A robot's navigation computer has to sit above two circuit boards, whose cables rise to it from below. This part carries it from two posts.

Datum: the posts' front face, midway between them, at the height of the computer's underside. The posts' centres are 138 mm to either side, each with M4 threads 16 and 36 mm below the datum. The computer weighs 0.42 kg and measures 134 x 92 x 36 mm over its flange. Its middle is 15 mm to the right and 52 mm behind the datum. Its four 4.5 mm holes are 122 mm apart across, 37 and 75 mm behind the datum, and its screws come from above.

A battery stands 7 mm ahead of the posts' face. Someone may lean on a rear corner with 50 N while fitting the computer. Dry and warm; 300 needed yearly.

A full tray would shut off the boards and their cables, so I use a bar across the posts with two arms folded back from it. The space between the arms stays open.

It is one blank of 5052-H32, 3.04 mm thick, which bends at a 4 mm radius. The bar is 300 long and 35 high and lies on the front of the posts, with 4 mm left to the battery. Four 4.5 mm holes match the posts' threads.

The arms are 24 wide and reach 83 mm back, 8 mm past the last screws. With 50 N on the computer's rear corner, 98 mm behind the posts' face, one arm's bend sees about 5 N m, or 135 MPa, against a yield near 190. The computer's own weight hardly counts.

Each arm has two 5.4 mm holes for clinched M4 nuts, so the computer is screwed down from above without holding a nut.

The part in build123d (millimetres):

```python
"""Computer shelf. A bar across the rear uprights with two arms folded back from it, open above the boards. The origin lies in the arms' top, on the uprights' face."""

from build123d import *

T_DECK = 3.04
CLEAR = {3: 3.4, 4: 4.5, 5: 5.5, 6: 6.6, 8: 9}  # ISO 273 medium clearance holes
CLINCH_HOLE = {3: 4.2, 4: 5.4, 5: 6.4, 6: 8.7}  # self-clinching nuts, wherever the sheet is thinner than the thread is wide
UPRIGHT_BACK = 14
UPRIGHT_REAR = (138, 140)
COMPUTER_AT = (-15, 178)
COMPUTER_SCREWS = (122, 38)
COMPUTER_SCREW_Y = 4
ARM_W = 24
Z_SHELF, SHELF_BAR, SHELF_SCREW_Z = 230, (300, 44), (194, 214)
Y_SHELF = UPRIGHT_REAR[1] - UPRIGHT_BACK
SIDES = (1, -1)


def grid(size, centre=(0, 0)):
    """The corners of a rectangle."""
    return [(centre[0] + i * size[0] / 2, centre[1] + j * size[1] / 2) for j in (-1, 1) for i in SIDES]


def folded(points, t, r=None):
    """The section of a bent sheet: one face follows the points, the metal lies to their left, and bends have the inner radius r."""
    r = r or t
    near = [Vector(*p) for p in points]
    ways = [(b - a).normalized() for a, b in zip(near, near[1:])]
    lefts = [Vector(-w.Y, w.X) for w in (ways[0], *ways, ways[-1])]
    far = [p + (a + b) * (t / (1 + a.dot(b))) for p, a, b in zip(near, lefts, lefts[1:])]
    with BuildSketch(mode=Mode.PRIVATE) as section:
        Polygon(*near, *reversed(far), align=None)
        for a, b, p, q in zip(ways, ways[1:], near[1:], far[1:]):
            outer, inner = (p, q) if a.cross(b).Z > 0 else (q, p)
            fillet(section.vertices().sort_by_distance(outer)[0], r + t)
            fillet(section.vertices().sort_by_distance(inner)[0], r)
    return section.sketch


COMPUTER_HOLES = grid(COMPUTER_SCREWS, (COMPUTER_AT[0], COMPUTER_AT[1] + COMPUTER_SCREW_Y))

section = folded([(COMPUTER_HOLES[-1][1] + 8 - Y_SHELF, 0), (-T_DECK, 0), (-T_DECK, -SHELF_BAR[1])], T_DECK, 4)
with BuildPart() as shelf:
    with BuildSketch(Plane.XZ), Locations((0, -SHELF_BAR[1])):
        RectangleRounded(SHELF_BAR[0], SHELF_BAR[1] - 3 * T_DECK, 3, align=(Align.CENTER, Align.MIN))
    extrude(amount=T_DECK)
    for s in SIDES:
        extrude(Plane.YZ.offset(COMPUTER_AT[0] + s * COMPUTER_SCREWS[0] / 2) * section, ARM_W / 2, both=True)
    with Locations(*[(x, y - Y_SHELF) for x, y in COMPUTER_HOLES]):
        Hole(CLINCH_HOLE[4] / 2)
    with Locations(Plane.XZ), Locations(*[(s * UPRIGHT_REAR[0], z - Z_SHELF) for s in SIDES for z in SHELF_SCREW_Z]):
        Hole(CLEAR[4] / 2)

result = shelf.part
```
